- Two identical masts stand on a robot's turntable, half a turn apart round a cable outlet, and steady the cables that rise from it.
- Round the masts the deck is flat iron out to 158 mm from the outlet's axis, but behind the mast with the cable tie a motor's iron block rises from it, 92 mm from the axis. Keep outside 62 mm radius, where a hose clip sits.
- One mast takes a saddle clamp: M6 screws 88 mm apart, one above the other, centred 155 mm above the deck. The clamp's seat faces the axis, 64 mm from it and 100 mm to the side.
- The other takes a cable tie at the same height, and on its back a small sheet roof on two M6 screws, 199 mm up and 26 mm apart: 100 and 74 mm to the side.
- For each mast the deck has two M6 threads, 8 mm deep. They lie 30 mm nearer the axis than the clamp's seat, 76 and 110 mm to the side.
- A fitter may pull the cables with 200 N.
- Dust and coolant splash.
- 3,000 a year.

One bracket that serves both places saves a variant, so each mast carries all the holes. It is an L of 6 mm mild steel, laser cut and bent once.

The upright is 62 mm wide and 214 mm high, enough for the clamp and the roof's second screw. A 200 N pull at clamp height bends it most in the foot, across the two screw holes: 200 × 155 / 293 mm³ = 106 MPa, less than half of yield. The 6 mm also gives the M6 threads room in the sheet itself, so nobody holds nuts behind it.

The foot is 50 mm long and points toward the axis, yet stays 65 mm from it. Two M6 screws hold it to the deck.

Two 10 mm holes, 22 mm apart, let a tie loop through at 155 mm height. Top corners are rounded to 8 mm. Tumbling breaks the edges that cables could touch, and black paint protects the steel.

The part in OpenSCAD (millimetres):

```openscad
// Harness mast. x points up from the deck, and z toward the outlet's axis, which stands at y = 0, z = 70.

$fn = 96;
eps = 0.5;

M6 = 6;
M6_CLEAR = 6.6;  // ISO 273
SHEET = 6;
BEND_RADIUS = 8;
HEEL = SHEET + BEND_RADIUS;
CLAMP_HOLES = 88;
MAST_HIGH = 214;
TIE_X = 155;
TIE_Y = -100;
MAST_SIDES = [-124, -62];
MAST_WIDE = MAST_SIDES[1] - MAST_SIDES[0];
MAST_LEG = 50;
CORNER_RADIUS = 8;

function arc(center, r, from, to, steps = 24) =
    [for (i = [0:steps]) let (a = from + (to - from) * i / steps) center + r * [cos(a), sin(a)]];

module outline() {
    hull() {
        translate([HEEL, MAST_SIDES[0]])
            square([1, MAST_WIDE]);
        for (y = [MAST_SIDES[0] + CORNER_RADIUS, MAST_SIDES[1] - CORNER_RADIUS])
            translate([MAST_HIGH - CORNER_RADIUS, y])
                circle(CORNER_RADIUS);
    }
}

// The bend and the leg, in x and z
module fold() {
    polygon(concat(
        [[HEEL + 1, 0]],
        arc([HEEL, HEEL], HEEL, 270, 180),
        [[0, MAST_LEG], [SHEET, MAST_LEG]],
        arc([HEEL, HEEL], BEND_RADIUS, 180, 270),
        [[HEEL + 1, SHEET]]
    ));
}

// A hole through the sheet, along z
module drill(d) {
    translate([0, 0, -eps])
        cylinder(d = d, h = SHEET + 2 * eps);
}

difference() {
    union() {
        linear_extrude(SHEET)
            outline();
        translate([0, MAST_SIDES[1], 0])
            rotate([90, 0, 0])
                linear_extrude(MAST_WIDE)
                    fold();
    }

    // Mast screws, through the leg
    for (y = [-110, -76])
        translate([0, y, 36])
            rotate([0, 90, 0])
                drill(M6_CLEAR);

    // Tie holes
    for (x = [-11, 11])
        translate([TIE_X + x, TIE_Y, 0])
            drill(10);

    // Tapped holes for the clamp's screws
    for (side = [1, -1])
        translate([TIE_X + side * CLAMP_HOLES / 2, TIE_Y, 0])
            drill(M6);

    // Tapped hole for the hood's second screw
    translate([TIE_X + CLAMP_HOLES / 2, TIE_Y + 26, 0])
        drill(M6);
}
```
